At the mouth of a skimmer's debris tray, a gate must let floating leaves in while the machine moves and shut behind them when it stops. Positions are from the hinge axis and the middle of the mouth.
- Hinge: 2.3 mm holes in two cheeks, 77.5 mm to each side, for steel pins 2 x 16 mm. The holes run on out through the tray walls, and the pins go in from outside. The cheeks reach 3 mm above the axis.
- Shut, it leans 3 degrees forward against jambs whose inner edges are 77.5 mm out. It opens aft by 80 degrees.
- Tray walls: 81.8 mm out.
- The water surface lies 27 mm above the axis.
- A closed-cell foam strip, 104 x 5 x 4 mm, is available to float it shut.
- The flow is slow, about 0.15 m/s, so it must move at a touch.
- Chlorine and sun; 20,000 a year.

Leaves float, so the gate hinges at the bottom and works as a weir: the flow lays it down and the leaves pass over it. Standing 34 mm above the hinge, it shuts with its edge 7 mm above the water.

The flow has little force, so the leaf is thin, 1.2 mm of PP. It is 161.4 mm wide and overlaps each jamb by 3.2 mm, with 1 mm left to the walls. Up to 5 mm above the axis it is narrower, to pass between the cheeks.

The leaf lies just ahead of the hinge axis, so dry, its own weight keeps it shut. The foam sits in a pocket on its back, 21 mm up and just behind the axis, where its lift also closes the gate. The pocket is 0.3 mm tighter than the strip and needs no glue.

Knuckles 5.2 mm across hold the pins 9.5 mm deep, with 0.4 mm of play at each cheek. It is injection moulded, with two slides for the pin holes.

CAD program (OpenSCAD, mm):

```openscad
// Flap. Its hinge is x, and the leaf stands just ahead of it: dry, its weight keeps it shut; afloat, the foam on its back shuts it.

$fn = 96;
eps = 0.01;

THIN = 2.0;  // the closed end of each pin hole
FLAP_HALF = 80.7;
FLAP_LONG = 34;
FLAP_THICK = 1.2;
FLAP_R = 2.6;
FLOAT_SIZE = [104, 5, 4];
FLOAT_Z = 21;
FLOAT_GRIP = 0.3;
FLOAT_WALL = 1;
JAMB_X = 77.5;
FLAP_PLAY = 0.4;
FLAP_NOTCH = 5;
PIN_D = 2;
PIN_SEAT = 9.5;
KNUCKLE_END = JAMB_X - FLAP_PLAY;

knuckle = KNUCKLE_END - PIN_SEAT - THIN;

module centred(wide, long, radius) {
    offset(r = radius) square([wide - 2 * radius, long - 2 * radius], center = true);
}

// A profile drawn in (x, z), run aft from the back of the leaf.
module aft(deep) {
    rotate([90, 0, 0]) translate([0, 0, -deep]) linear_extrude(deep + eps) children();
}

module both_sides() {
    children();
    mirror([1, 0, 0]) children();
}

module leaf_outline(radius = 2) {
    translate([-KNUCKLE_END, -2.2]) square([2 * KNUCKLE_END, FLAP_NOTCH + 2.2 + 1]);
    hull() {
        translate([-FLAP_HALF, FLAP_NOTCH]) square([2 * FLAP_HALF, 1]);
        for (s = [-1, 1])
            translate([s * (FLAP_HALF - radius), FLAP_LONG - radius]) circle(radius);
    }
}

module pocket_face() {
    translate([0, FLOAT_Z]) centred(FLOAT_SIZE[0], FLOAT_SIZE[1] - FLOAT_GRIP, 1.5);
}

module flap_pin_seats() {
    both_sides()
        translate([KNUCKLE_END - PIN_SEAT, 0, 0])
            rotate([0, 90, 0]) cylinder(r = PIN_D / 2 - 0.04, h = PIN_SEAT + 1);
}

difference() {
    union() {
        rotate([90, 0, 0]) linear_extrude(FLAP_THICK) leaf_outline();

        // a bead along the hinge, a knuckle at each end, and the pocket that grips the float
        aft(2.4) square([2 * knuckle + 2, FLAP_THICK], center = true);
        both_sides()
            translate([knuckle, 0, 0])
                rotate([0, 90, 0]) cylinder(r = FLAP_R, h = KNUCKLE_END - knuckle);
        aft(3) difference() {
            offset(r = FLOAT_WALL) pocket_face();
            pocket_face();
        }
    }
    flap_pin_seats();
}
```
